A glowing band between body and head tells people what an indoor robot is doing. This part spreads the light of the LEDs inside it. Heights count from the carrier's top face, radii from the ring's axis.
- Carrier below: flat, 3 mm thick, out to radius 150, with four 3.9 mm holes at radius 146, at 45° and every 90°. Screws come from below and must not show.
- LEDs: on a wall inside, faces at radius 139, centred 6 mm high.
- Head above: underside at 14.5 mm, with a groove from radius 140 to 144 that reaches up to 16 mm.
- Outward room: radius 165; the outside should lean in toward the head.
- Water that runs off the head must not reach the LEDs.
- Indoor use, no load but handling.
- Quantity: 40 a year.

The ring must hide single LEDs yet pass their light, so it is opal acrylic. At 40 a year it is routed from sheet, which needs no mould.

The bore has a radius of 141 mm, 2 mm clear of the LED faces. The outside starts at 160 mm with a 1 mm upright land, so the lower edge is not a feather. It then slopes in at 30 degrees from upright, and a 4 mm radius softens the shoulder. A 60 degree cutter and a ball mill make those faces.

The body is 12 mm high, 2.5 mm below the head. At the bore a dam, 2 mm wide, rises 3 mm more into the head's groove, with 1 mm of air above and on each side. Water on the ring's top meets this dam before the LEDs.

Four M3 threads, 8 mm deep, are cut from below. Their pilots end 2.5 mm under the top, so no screw comes through; whether one casts a shadow in the lit ring is to be tested.

The model, in CadQuery:

```python
"""Light ring."""

import math
import cadquery as cq

RING_R, RING_BORE_R, RING_H, RING_LAND, RING_SLOPE, RING_BLEND = 160, 141, 12, 1, 30, 4
RING_SCREW_R, RING_THREAD = 146, 8
DAM_W, DAM_H = 2, 3  # round the ring's bore, which keeps drips from the LEDs
RING_TOP_R = RING_R - (RING_H - RING_LAND) * math.tan(math.radians(RING_SLOPE))

ring = (
    cq.Workplane("XZ")
    .polyline([
        (RING_BORE_R, 0), (RING_R, 0), (RING_R, RING_LAND), (RING_TOP_R, RING_H), (RING_BORE_R + DAM_W, RING_H),
        (RING_BORE_R + DAM_W, RING_H + DAM_H), (RING_BORE_R, RING_H + DAM_H),
    ])
    .close()
    .revolve(360, (0, 0), (0, 1))
    .edges(cq.selectors.RadiusNthSelector(2))  # the top of the slope
    .fillet(RING_BLEND)
)

screws = cq.Workplane("XY").polarArray(RING_SCREW_R, 45, 360, 4)
ring = ring.cut(screws.circle(3 / 2).extrude(RING_THREAD))
ring = ring.cut(screws.circle(2.5 / 2).extrude(RING_THREAD + 1.5))

result = ring
```
